- Lower skin of a helicopter's left stub wing. The payload runs through a spar and a steel rib; this skin bears air load only.
- Datum: spans from the aircraft's centre plane; chordwise sizes from the leading edge at the root.
- Wing: from span 540 to 1,510 mm, chord 585 to 420, 16 % thick. The tip's leading edge lies 142 aft and 53 lower.
- Ribs, 6 mm thick, start at spans 700, 1,270 and 1,504. An upper skin meets it at nose and tail.
- Inboard, the body's curved cover comes off separately and must not be touched, even when the payload, 150 kg at up to 3.5 g, bends the wing down.
- A pylon lug passes up through the skin: span 1,276 to 1,321, chordwise 305 to 401 with the fillets at its foot.
- The wing bolt, with a 16 mm head, goes in and is tightened through this skin at span 622. It lies aslant, and its line crosses the skin about 80 aft.
- Two a year, painted, outdoors.

Since spar and rib take the payload, 1 mm sheet on three ribs is enough for the air. It weighs about 1.2 kg. Aluminium 5052-H32 takes the curve on soft tools, which are cheap enough for two a year.

The skin follows the lower half of the aerofoil and is trimmed at the root to the body's curve, 10 mm clear of the cover. With 150 kg at 3.5 g, the wing's tube and spar tilt it by up to 0.063 rad. The skin's rear corner at the root lies 111 mm below the tube, so it moves up to 0.063 × 111 = 7 mm inboard, which leaves 3 mm. With a gap of only 1 mm it would press 6 mm into the cover. The upper skin meets it at that corner and is still drawn only 1 mm clear, so its designer is asked to trim that root to 10 mm too.

Two openings are cut. The slot for the pylon's lug is 47 mm wide, 1 mm free on each side, and 106 mm long, which leaves 3 mm ahead of the lug's foot and 7 mm behind it for fitting the pylon from below. The second, 22 × 36 mm with rounded corners, lets in the wing bolt and its key.

The model, in CadQuery:

```python
"""Left wing bottom."""

import math
import cadquery as cq

SKIN = 1.0
LAP_GAP = 0.25
SEAM = 0.1
OVER = SKIN + LAP_GAP  # the cover's inner face lies this far outside the lines of HULL
HULL = [  # y, half width, keel, crown, fullness above and below, height of the widest line
    (-2375, 0, 714, 714, 2.3, 2.6, 714),
    (-2335, 162, 634, 790, 2.25, 2.6, 698),
    (-2180, 283, 552, 922, 2.2, 2.7, 680),
    (-1850, 386, 462, 1152, 2.35, 3.1, 690),
    (-1350, 484, 376, 1514, 2.85, 3.9, 795),
    (-750, 558, 338, 1812, 4.0, 4.8, 980),
    (200, 602, 348, 2000, 4.9, 5.4, 1165),
    (800, 572, 462, 1886, 4.7, 5.0, 1180),
    (1400, 462, 690, 1710, 4.2, 4.2, 1215),
    (2200, 292, 925, 1605, 3.5, 3.6, 1280),
    (3000, 192, 1114, 1588, 2.9, 3.0, 1360),
    (3460, 145, 1212, 1590, 2.6, 2.6, 1405),
    (3710, 128, 1218, 1625, 2.4, 2.4, 1435),
    (3960, 122, 1105, 1800, 2.3, 2.4, 1475),
    (4260, 116, 935, 2040, 2.8, 2.7, 1515),
    (4560, 106, 850, 2130, 3.6, 3.0, 1530),
    (4860, 90, 1000, 2045, 4.0, 3.6, 1540),
    (5080, 58, 1235, 1840, 3.6, 3.4, 1540),
    (5145, 27, 1400, 1680, 3.2, 3.1, 1540),
    (5160, 0, 1540, 1540, 3.0, 3.0, 1540),
]
NOSE_Y, END_Y = HULL[0][0], HULL[-1][0]
WING = ((540, 0, 0), (1510, 142, -53), 585, 420, 0.16)
WING_AT = cq.Location((0, -298, 1518), (1, 0, 0), -14)
ROOT_GAP = 10  # off the cover: the loaded wing tilts, and its rear root corner moves 7 inboard
PYLON_X = 1276
PYLON_T = 45
PYLON_BOLTS = ((0, 1392), (55, 1379))
WING_PINS_X = (420, 622)


def point(frame, p):
    return cq.Vector(*(frame * cq.Location(p)).toTuple()[0])


def solve(too_far, low, high):
    """Where between low and high too_far turns true."""
    for _ in range(22):
        middle = (low + high) / 2
        low, high = (low, middle) if too_far(middle) else (middle, high)
    return high


def station(y):
    """0 at the nose to pi at the tail: even steps of it crowd toward the round ends."""
    return math.acos(1 - 2 * (y - NOSE_Y) / (END_Y - NOSE_Y))


def battens():
    """The stations, and each column of HULL with the curvatures of the cubic spline through it."""
    knots = [station(row[0]) for row in HULL]
    gaps, columns = [b - a for a, b in zip(knots, knots[1:])], []
    for v in list(zip(*HULL))[1:]:
        bend = [0.0] * len(v)
        for i in list(range(1, len(gaps))) * 30:
            kink = (v[i + 1] - v[i]) / gaps[i] - (v[i] - v[i - 1]) / gaps[i - 1]
            bend[i] = (6 * kink - gaps[i - 1] * bend[i - 1] - gaps[i] * bend[i + 1]) / (2 * (gaps[i - 1] + gaps[i]))
        columns.append((v, bend))
    return knots, columns


KNOTS, COLUMNS = battens()


def hull_row(u):
    k = min(max(sum(knot <= u for knot in KNOTS) - 1, 0), len(KNOTS) - 2)
    gap = KNOTS[k + 1] - KNOTS[k]
    t = (u - KNOTS[k]) / gap
    return [(1 - t) * v[k] + t * v[k + 1] - t * (1 - t) * gap**2 / 6 * ((2 - t) * m[k] + (1 + t) * m[k + 1]) for v, m in COLUMNS]


def hull_line(u, angle):
    """The point at station u; angle runs from -90 at the keel over the left flank to 90 at the crown."""
    half, keel, crown, above, below, widest = hull_row(u)
    s, c = math.sin(math.radians(angle)), math.cos(math.radians(angle))
    full = 2 * (2 ** (0.5 - 2 / (above + below + (above - below) * math.tanh(2 * s))) - 1)
    x, z = c * (1 + full * s * s), s * (1 + full * c * c)
    y = NOSE_Y + (END_Y - NOSE_Y) * (1 - math.cos(u)) / 2
    return cq.Vector(half * x, y, widest + (crown - keel) / 2 * z + ((crown + keel) / 2 - widest) * z * z)


def hull_normal(u, angle):
    here = hull_line(u, angle)
    return (hull_line(u + 1e-5, angle) - here).normalized().cross(hull_line(u, angle + 0.001) - here).normalized()


def above_hull(p):
    """How far p lies outside the lines."""
    u, p = station(min(p.y, END_Y - 1)), cq.Vector(abs(p.x) - SEAM, p.y, p.z)
    widest = hull_row(u)[5]

    def bearing(q):
        return math.atan2(q.z - widest, q.x)

    angle = solve(lambda a: bearing(hull_line(u, a)) > bearing(p), -90, 90)
    return (p - hull_line(u, angle)).dot(hull_normal(u, angle))


def landed(inside, outside, out):
    """How far along the line from inside to outside it leaves the skin."""
    return solve(lambda t: above_hull(inside + (outside - inside) * t) > out, 0, 1)


def ruled_face(first, second):
    return cq.Face.makeRuledSurface(*(cq.Edge.makeSpline(row, parameters=[float(i) for i in range(len(row))]) for row in (first, second)))


def between(inner, outer):
    """The sheet between two faces."""
    rims = [cq.Face.makeRuledSurface(a, b) for a, b in zip(inner.Edges(), outer.Edges())]
    return cq.Solid.makeSolid(cq.Shell.makeShell([inner, outer, *rims])).fix()


def oblong(u, v, radius, start, end):
    """A rounded block over the spans u in x and v in y, from start to end in z."""
    return (
        cq.Workplane("XY", origin=((u[0] + u[1]) / 2, (v[0] + v[1]) / 2, start))
        .rect(u[1] - u[0], v[1] - v[0])
        .extrude(end - start)
        .edges("|Z")
        .fillet(radius)
    )


def foil(chord, ratio, out=0.0, count=24):
    """The upper side of a NACA four-digit section as (along, up), from nose to tail, moved out along its normal."""

    def at(t):
        s = 1 - math.cos(t * math.pi / 2)
        root = math.sqrt(2) * math.sin(t * math.pi / 4)
        return cq.Vector(s, 5 * ratio * (0.2969 * root - 0.126 * s - 0.3516 * s**2 + 0.2843 * s**3 - 0.1036 * s**4), 0) * chord

    moved = [at(t) + cq.Vector(0, 0, out).cross((at(t + 1e-5) - at(t - 1e-5)).normalized()) for t in (k / count for k in range(count + 1))]
    return [(p.x, p.y) for p in moved]


def foil_rows(surface, out):
    """The underside of the section at the root and at the tip."""
    root, tip, root_chord, tip_chord, ratio = surface
    return [
        [cq.Vector(*nose) + cq.Vector(0, y, -(z + SEAM * (1 - y / chord / 5))) for y, z in foil(chord, ratio, out)]
        for nose, chord in ((root, root_chord), (tip, tip_chord))
    ]


def standing(surface, place, out):
    """A ruled sheet from root to tip, trimmed where it stands on the hull."""
    walls = [foil_rows(surface, wall) for wall in (0, SKIN)]
    cuts = [
        max(landed(point(place, a), point(place, b), out) for a, b in pair)
        for pair in zip(*(zip(foot, top) for foot, top in walls))
    ]
    return between(*(ruled_face([a + (b - a) * t for a, b, t in zip(foot, top, cuts)], top) for foot, top in walls))


# Way for the key to the wing bolt
key_way = oblong((WING_PINS_X[1] - 11, WING_PINS_X[1] + 11), (62, 98), 10, -150, 150)

# a slot for the pylon's lug
lug = [point(WING_AT.inverse, cq.Vector(0, y, 1360)).y for y in (PYLON_BOLTS[0][0] - 26, PYLON_BOLTS[1][0] + 28)]
slot = oblong((PYLON_X - 1, PYLON_X + PYLON_T + 1), lug, 1, -150, 0)

result = cq.Workplane(obj=standing(WING, WING_AT, OVER + SKIN + ROOT_GAP)).cut(key_way).cut(slot)
```
